- Job: carries the power take-off drive of a tracked mower and closes the frame behind the front linkage. 150 a year.
- Datum: y from the centre line, z from the ground.
- Drive: 52 kg, hanging to the rear; axis at z 450; 110 mm spigot; four M12 threads on a 170 mm circle, at 45 degrees. Peak torque 260 N m.
- Frame: four M8 threads in welded tabs behind the part, at y ±190, z 300 and y ±300, z 611, true to 1 mm. Walls at y ±400; a beam's underside at z 628.
- Track gearboxes fill |y| above 235 up to z 520, and up to z 527 close to the walls. The part goes in past them from the front, with its drive fitted.
- Linkage: its torsion tube, 60 mm in diameter, crosses in front of the part at z 250 and stays there when the part comes out.
- Passing through: six hoses and two sensor leads at z 585, y ±108, ±140, ±172 and ±204, in grommets for 20 mm holes; two couplers with M20 shanks at y ±110, z 325.
- A folded shaft shield is welded to the front.
- Outdoors, wet and dusty.

One flat plate does all of this, so I laser-cut it from 9.5 mm S355 with every hole in the same cut.

The gearboxes set the outline. Below z 535 the plate is 444 mm wide, which leaves 13 mm to each gearbox on the way in. Above that it widens to 792 mm to reach the upper tabs, 8 mm clear of the gearbox flanges. Its top edge at z 626 stays 2 mm under the beam. Its lower edge at z 284 passes 4 mm over the torsion tube.

The drive centres in a 110.4 mm hole, so its four bolts only clamp. At peak torque each has to hold 260 / 0.085 / 4 = 765 N by friction.

The frame holes are 10 mm for M8 screws. That gives 1 mm each way for tabs that have moved in welding. Once the lift cylinders, hoses and cables are off, four screws free plate and drive as one unit.

CAD program (OpenSCAD, mm):

```openscad
// Bulkhead, lying on its rear face: X is the brief's y, Y is its z, and Z looks forward.

$fn = 96;

T10 = 9.53;
CLEAR_8 = 9;
CLEAR_12 = 13.5;
SIDES = [-1, 1];
WALL_Y = 400;  // inner face of the side plates
BEAM = [80, 60, 4];
BULKHEAD_HALF = 222;
BULKHEAD_WAIST = 535;
BULKHEAD_BOLTS = [for (row = [[300, 190], [611, 300]], s = SIDES) [s * row[1], row[0]]];
BEAM_Z = 658;
HOSE_LANES = [140, 172, 204];
SENSOR_LANE = 108;
HOSE_Z = 585;
GROMMET_HOLE = 20;
COUPLER_AT = [110, 325];
COUPLER_HOLE = 20.5;
HOSE_HOLES = [for (s = SIDES, y = concat([SENSOR_LANE], HOSE_LANES)) [s * y, HOSE_Z]];
COUPLERS = [for (s = SIDES) [s * COUPLER_AT[0], COUPLER_AT[1]]];
DRIVE_SPIGOT = 110;
PTO_Z = 450;
PTO_PCD = 170;
CORNER_R = 8;
WAIST_R = 20;
eps = 0.01;

top = BEAM_Z - BEAM[1] / 2 - 2;
foot = BULKHEAD_BOLTS[0][1] - 16;
w = BULKHEAD_HALF;
half = [
    [w, foot],
    [w, BULKHEAD_WAIST],
    [WALL_Y - 4, BULKHEAD_WAIST],
    [WALL_Y - 4, top]
];

function ring_of(pcd, count, start = 0, centre = [0, 0]) =
    [for (k = [0 : count - 1])
        let (angle = start + 360 * k / count)
        centre + pcd / 2 * [cos(angle), sin(angle)]];

// A polygon with its outer and inner corners rounded.
module outline(points, outer, inner) {
    offset(r = outer) offset(delta = -outer)
        offset(r = -inner) offset(delta = inner)
            polygon(points);
}

module holes(spots, d) {
    for (p = spots)
        translate([p[0], p[1], -eps])
            cylinder(d = d, h = T10 + 2 * eps);
}

difference() {
    linear_extrude(height = T10)
        outline(concat(half, [for (i = [3 : -1 : 0]) [-half[i][0], half[i][1]]]),
                CORNER_R, WAIST_R);

    holes([[0, PTO_Z]], DRIVE_SPIGOT + 0.4);
    holes(ring_of(PTO_PCD, 4, 45, [0, PTO_Z]), CLEAR_12);
    holes(HOSE_HOLES, GROMMET_HOLE);
    holes(COUPLERS, COUPLER_HOLE);
    holes(BULKHEAD_BOLTS, CLEAR_8 + 1);
}
```
